- Body of an adjustable wrench: fixed jaw, guide for the sliding jaw, and handle. 50,000 a year.
- Datum: fixed jaw's face y = 0, sliding jaw's shoulders x = 0. The mouth opens toward -y, and the handle lies toward +x.
- Sliding jaw: 33.5 mm deep, travels 37.8 mm along y. Its 10.85 mm round bar has its axis at x = 11.5, on a 7.35 mm web. Shut, the web reaches past the fixed face, its edge sloping 30° from x = -7, with a 7 mm radius at its root. Its index mark is then at y = -14.5; openings must read in mm.
- Worm: 17.5 × 16.8 mm, axis x = 22.5, from y = -41.5; thumbed from both faces. Thrust 26 kN toward -y.
- Worm's pin: 5.4 mm, y = -54 to -18; outer 11.5 mm knurled to 5.6.
- Handle axis: from (0, -16.5), 22.5° toward -y. A 15 mm thick soft grip covers 96 to 224 mm along it; its ends slant 20°, the +y side nearer the head.
- Pull: 2,200 N at 200 mm.
- At most 22 mm thick and 330 mm long; hangs on a 10 mm hook; outdoors.

The pull bends the handle and the thrust tries to burst the head, so I make one drop forging in 42CrMo4, hardened to 46 HRC and nickel-chrome plated against rain. At this volume the dies pay.

- **Guide:** an 11 mm bore with a 7.5 mm slot to the mouth. The bar slides but cannot pull through. A 20 mm head leaves 4.5 mm of steel beside the bore, thinning to 2.9 mm at the window's bevelled front edge.
- **Notch:** it slopes at 30° into the fixed jaw's root, so the web has somewhere to go when the jaws shut.
- **Window:** 17 mm long, which gives the worm 0.2 mm of end play. The front corners have a 3 mm radius against cracks.
- **Pin hole:** 5.5 mm, drilled from the edge and blind at y = -17, so the pin goes in from one side only.
- **Handle:** 10 mm thick at the neck, so the worm stands proud for the thumb. It is 7 mm under the grip, with a flute in each face to key it.
- **Tail:** a hexagonal hole, 14 mm across flats, takes the hook.
- **Scale:** ticks 0.2 mm deep, one per millimetre, start at y = -14.5.

CAD program (CadQuery, mm):

```python
"""Frame."""

from math import cos, radians, sin, tan
import cadquery as cq

OPENING = 37  # takes ISO 4032 nuts up to M24, 36 across flats
DRAFT, EDGE_R, FLOOR_R, RIM_R = 7, 1.5, 2, 1
STOCK = 2.5  # at the parting, on the edges that are milled
CHEEK_STOCK = 0.3  # ground off each coined cheek after hardening
HEAD_ANGLE = 22.5
HANDLE = cq.Location((0, -16.5, 0), (0, 0, 1), -HEAD_ANGLE)
SLANT = 20  # of the grip's ends and of the recess's far end
WAIST_U, WAIST_W, HANDLE_TAPER = 75, 24, 1.6
TAIL_U, TAIL_W, TAIL_R = 263, 29, 15
NECK_T, SEAT_T = 10, 7  # thickness of the bare handle and of the steel under the grip
SHOULDER_GAP, SHOULDER_RUN = 0.7, 1.5
FLUTE_W, FLUTE_DEPTH, FLUTE_END = 15, 1.5, 10  # I-section under the grip, which it keys
RECESS_U, RECESS_W, RECESS_DEPTH, RECESS_WALL = 84.5, 11, 1.5, 45
HEX_U, HEX_AF, HEX_R = 247, 14, 1
DISH_R, DISH_DEPTH, DISH_WALL = 10, 2.5, 35
HEAD_T, RAIL_T, CHEEK_TAPER, CROWN_R = 20, 19, 6, 60  # thicknesses
STEP_X, STEP_RUN, STEP_DROP, RAMP_X = 15.8, 1.2, 1.6, 23
JAW_DEPTH = 33.5
ROOT_X, ROOT_ANGLE = -3.5, 30  # the jaws' roots follow a hexagon
ROOT_R = 4.5  # eases the fixed jaw's root
WINDOW_X0, WINDOW_X1, WINDOW_Y0, WINDOW_Y1 = 13, 34, -41.5, -24.5
FRONT_R, BACK_R = 3, 1.5  # the window's corners are rounded against cracks
WINDOW_ROWS = [(0, 1.8, 1, 1.8), (8, 0.3, -6, 1), (11, -3.9, -7, -2.3)]
SCALE_Y = -14.5
TICK_DEPTH = 0.2
TICKS = {1: 2, 5: 3, 10: 4}  # every so many mm, a tick of this length
GUIDE_X, GUIDE_D, SLOT_W, SLOT_R = 11.5, 11, 7.5, 2
SLOT_X, NOTCH_X, NOTCH_DEPTH = -2.5, -12.5, 14  # the slot's floor; the notch in the fixed jaw, which slopes like the web
WORM_X = 22.5
PIN_HOLE_D = 5.5
PIN_Y, PIN_HOLE_Y = -54, -17
GRIP_U0 = 96
GRIP_U1 = 224


def slope(angle):
    return tan(radians(angle))


def cheek_z(x):
    return RAIL_T / 2 + x * slope(CHEEK_TAPER)


def half_width(u):
    return WAIST_W / 2 + (u - WAIST_U) * slope(HANDLE_TAPER)


def on_handle(u, v, r=0):
    x, y, _ = (HANDLE * cq.Location((u, v, 0))).toTuple()[0]
    return x, y, r


def slanted(u, v, r):
    """The corner v off the handle's axis, on the slanted line through u."""
    return on_handle(u - v * slope(SLANT), v, r)


FRAME_OUTLINE = [
    (-STOCK, -60.5, 2), (18, -55.5, 60), on_handle(63, -half_width(63), 65), on_handle(240, -half_width(240), 100),
    on_handle(TAIL_U, -TAIL_W / 2, TAIL_R), on_handle(TAIL_U, TAIL_W / 2, TAIL_R), on_handle(240, half_width(240), 100),
    on_handle(46.5, half_width(46.5), 60), (18.5, 14, 25), (7, 24, 13), (-20, 15, 65),
    (-JAW_DEPTH, 2, 3), (-JAW_DEPTH, -STOCK, 2), (-5, -STOCK, 3), (-STOCK, -7, 3)]
RECESS_OUTLINE = [
    (28, WINDOW_Y0, 3), on_handle(57, -RECESS_W / 2, 50), slanted(RECESS_U, -RECESS_W / 2, 3), slanted(RECESS_U, RECESS_W / 2, 3),
    on_handle(50, RECESS_W / 2, 60), (35, WINDOW_Y1 + 0.5, 8), (28, WINDOW_Y1 + 0.5, 3)]
DISH_OUTLINE = [
    slanted(HEX_U - DISH_R - 1, DISH_R, 3), slanted(HEX_U - DISH_R - 1, -DISH_R, 9.5),
    on_handle(HEX_U + DISH_R, -DISH_R, 9.5), on_handle(HEX_U + DISH_R, DISH_R, 9.5)]
MOUTH = [(0, -69, 0), (0, ROOT_X / slope(ROOT_ANGLE), ROOT_R), (ROOT_X, 0, ROOT_R), (-42, 0, 0)]
WINDOW = [(WINDOW_X0, WINDOW_Y0, FRONT_R), (WINDOW_X1, WINDOW_Y0, BACK_R), (WINDOW_X1, WINDOW_Y1, BACK_R), (WINDOW_X0, WINDOW_Y1, FRONT_R)]


def rounded(work, corners, inset=0):
    """A closed outline from its corners; inset shrinks it if they run anticlockwise."""
    points = [cq.Vector(x, y, 0) for x, y, _ in corners]
    arcs = []
    for before, corner, after, (_, _, r) in zip(points[-1:] + points, points, points[1:] + points[:1], corners):
        if not r:
            arcs.append([corner])
            continue
        back, ahead = (before - corner).normalized(), (after - corner).normalized()
        inward = (back + ahead).normalized()
        half = back.getAngle(ahead) / 2
        centre = corner + inward * (r / sin(half))
        reach = r / tan(half)
        hollow = back.cross(ahead).z > 0
        scale = 1 + (inset if hollow else -inset) / r
        arc = [corner + back * reach, centre - inward * r, corner + ahead * reach]
        arcs.append([centre + (p - centre) * scale for p in arc])
    work = work.moveTo(arcs[-1][-1].x, arcs[-1][-1].y)
    for start, *arc in arcs:
        work = work.lineTo(start.x, start.y)
        if arc:
            work = work.threePointArc(*[(p.x, p.y) for p in arc])
    return work.close()


def across(corners, reach):
    """A side view (x, z), extruded by reach to both sides."""
    return rounded(cq.Workplane("XZ", origin=(0, reach, 0)), corners).extrude(2 * reach)


def drafted(corners, z, height, angle):
    """A prism on an outline at level z, whose sides lean in by angle."""
    base = rounded(cq.Workplane(origin=(0, 0, z)), corners).val()
    end = rounded(cq.Workplane(origin=(0, 0, z + height)), corners, abs(height) * slope(angle)).val()
    return cq.Workplane(obj=cq.Solid.makeLoft([base, end], True))


def pocket(corners, z, depth, wall):
    """A forged hollow, with a fillet round its floor."""
    return drafted(corners, z, -depth, wall).faces("<Z").edges().fillet(FLOOR_R)


def top_edges(part):
    """The edges between a forging's drafted sides and its upper faces."""
    faces = part.faces().vals()
    rim = [e for f in faces if abs(f.normalAt().z - sin(radians(DRAFT))) < 1e-3 for e in f.Edges()]
    return [e for f in faces if f.normalAt().z > 0.3 for e in f.Edges() if any(e.isSame(other) for other in rim)]


def tick(y, x0, x1):
    """A V-groove in the tapered cheek."""
    x, side = (x0 + x1) / 2, TICK_DEPTH * 2 ** 0.5
    return (
        cq.Workplane()
        .box(x1 - x0, side, side)
        .rotate((0, 0, 0), (1, 0, 0), 45)
        .rotate((0, 0, 0), (0, 1, 0), -CHEEK_TAPER)
        .translate((x, y, cheek_z(x)))
    )


def cheek(stock):
    """The side view of the cheek, from its crown to beyond the jaws' tips."""
    return [((HEAD_T - RAIL_T) / 2 / slope(CHEEK_TAPER), HEAD_T / 2 + stock, CROWN_R), (-50, cheek_z(-50) + stock, 0)]


def ground_head():
    """The room between the two ground cheeks."""
    side = [(300, HEAD_T / 2, 0), *cheek(0)]
    return across(side + [(x, -z, r) for x, z, r in side[::-1]], 200)


def slot_section(floor, back):
    """The slot across its length: x, z."""
    return [(back, -SLOT_W / 2, 0), (back, SLOT_W / 2, 0), (floor, SLOT_W / 2, SLOT_R), (floor, -SLOT_W / 2, SLOT_R)]


def frame_forging():
    top, neck, seat, run = HEAD_T / 2 + CHEEK_STOCK, NECK_T / 2, SEAT_T / 2, SHOULDER_RUN
    side_view = [(-50, 0, 0), (300, 0, 0), (300, neck, 0), (RAMP_X, neck, 6), (STEP_X + STEP_RUN, top - STEP_DROP, 2), (STEP_X, top, 1.6),
                 *cheek(CHEEK_STOCK)]
    reach = (GRIP_U1 - GRIP_U0) / 2 * cos(radians(SLANT)) + SHOULDER_GAP
    shoulder = [(reach, seat, 1), (reach + run, neck, 2), (reach + 5, neck, 0), (reach + 5, top, 0)]
    middle = on_handle((GRIP_U0 + GRIP_U1) / 2, 0)
    forging = drafted(FRAME_OUTLINE, 0, top + 0.5, DRAFT).intersect(across(side_view, 200))
    # Seat for the grip, between two slanted shoulders
    forging = forging.cut(
        across(shoulder + [(-x, z, r) for x, z, r in shoulder[::-1]], 50)
        .rotate((0, 0, 0), (0, 0, 1), SLANT - HEAD_ANGLE)
        .translate(middle)
    )
    forging = forging.newObject(top_edges(forging)).fillet(EDGE_R)
    # Recess in the neck, flute under the grip, dish in the tail
    flute_l, lean = GRIP_U1 - GRIP_U0 - 2 * FLUTE_END, FLUTE_DEPTH * slope(RECESS_WALL)
    flute = (
        cq.Workplane(origin=(0, 0, seat))
        .slot2D(flute_l, FLUTE_W)
        .workplane(offset=-FLUTE_DEPTH)
        .slot2D(flute_l - 2 * lean, FLUTE_W - 2 * lean)
        .loft(ruled=True)
        .faces("<Z").edges().fillet(FLOOR_R)
        .rotate((0, 0, 0), (0, 0, 1), -HEAD_ANGLE)
        .translate(middle)
    )
    forging = (
        forging
        .cut(pocket(RECESS_OUTLINE, neck, RECESS_DEPTH, RECESS_WALL))
        .cut(flute)
        .cut(pocket(DISH_OUTLINE, neck, DISH_DEPTH, DISH_WALL))
    )
    rims = [e for f in forging.faces("|Z").vals() for rim in f.innerWires() for e in rim.Edges()]
    forging = forging.newObject(rims).fillet(RIM_R)
    # Hanging hole
    hex_r = HEX_AF / 2 / cos(radians(30))
    hexagon = [on_handle(HEX_U + hex_r * cos(radians(a)), hex_r * sin(radians(a)), HEX_R) for a in range(0, 360, 60)]
    forging = forging.cut(drafted(hexagon, 0, top, -DRAFT))
    # Window, bevelled toward the jaws and toward the recess
    rows = []
    for z, front, back, sides in WINDOW_ROWS:
        x0, x1 = WINDOW_X0 + front, WINDOW_X1 - back
        y0, y1 = WINDOW_Y0 + sides, WINDOW_Y1 - sides
        corners = [(x1, y0, EDGE_R), (x1, y1, EDGE_R), (x0, y1, EDGE_R), (x0, y0, EDGE_R)]
        rows.append(rounded(cq.Workplane(origin=(0, 0, z)), corners).val())
    forging = forging.cut(cq.Workplane(obj=cq.Solid.makeLoft(rows, True)))
    return forging.union(forging.mirror("XY"))


frame = frame_forging().intersect(ground_head())
below = cq.Workplane(origin=(0, 0, -HEAD_T))
frame = frame.cut(rounded(below, [*MOUTH, (-42, -69, 0)]).extrude(2 * HEAD_T))
below = cq.Workplane(origin=(0, 0, -HEAD_T))
frame = frame.cut(rounded(below, WINDOW).extrude(2 * HEAD_T))
# Keyhole guide, and the notch that takes the web when the jaws shut
guide = cq.Workplane("XZ", origin=(GUIDE_X, 70, 0)).circle(GUIDE_D / 2).extrude(140)
frame = frame.cut(across(slot_section(SLOT_X, GUIDE_X), 70).union(guide))
frame = frame.cut(
    across(slot_section(0, NOTCH_DEPTH), 40)
    .rotate((0, 0, 0), (0, 0, 1), -ROOT_ANGLE)
    .translate((NOTCH_X, 0, 0))
)
# Pin hole, which ends blind beyond the window; its drill point is drawn flat
frame = frame.cut(
    cq.Workplane("XZ", origin=(WORM_X, PIN_Y - 5, 0))
    .circle(PIN_HOLE_D / 2)
    .extrude(-(5 + PIN_HOLE_Y - PIN_Y))
)
# Scale
lengths = [max(length for step, length in TICKS.items() if mm % step == 0) for mm in range(OPENING + 1)]
frame = frame.cut(cq.Compound.makeCompound([tick(SCALE_Y - mm, -1, length).val() for mm, length in enumerate(lengths)]))

result = frame
```
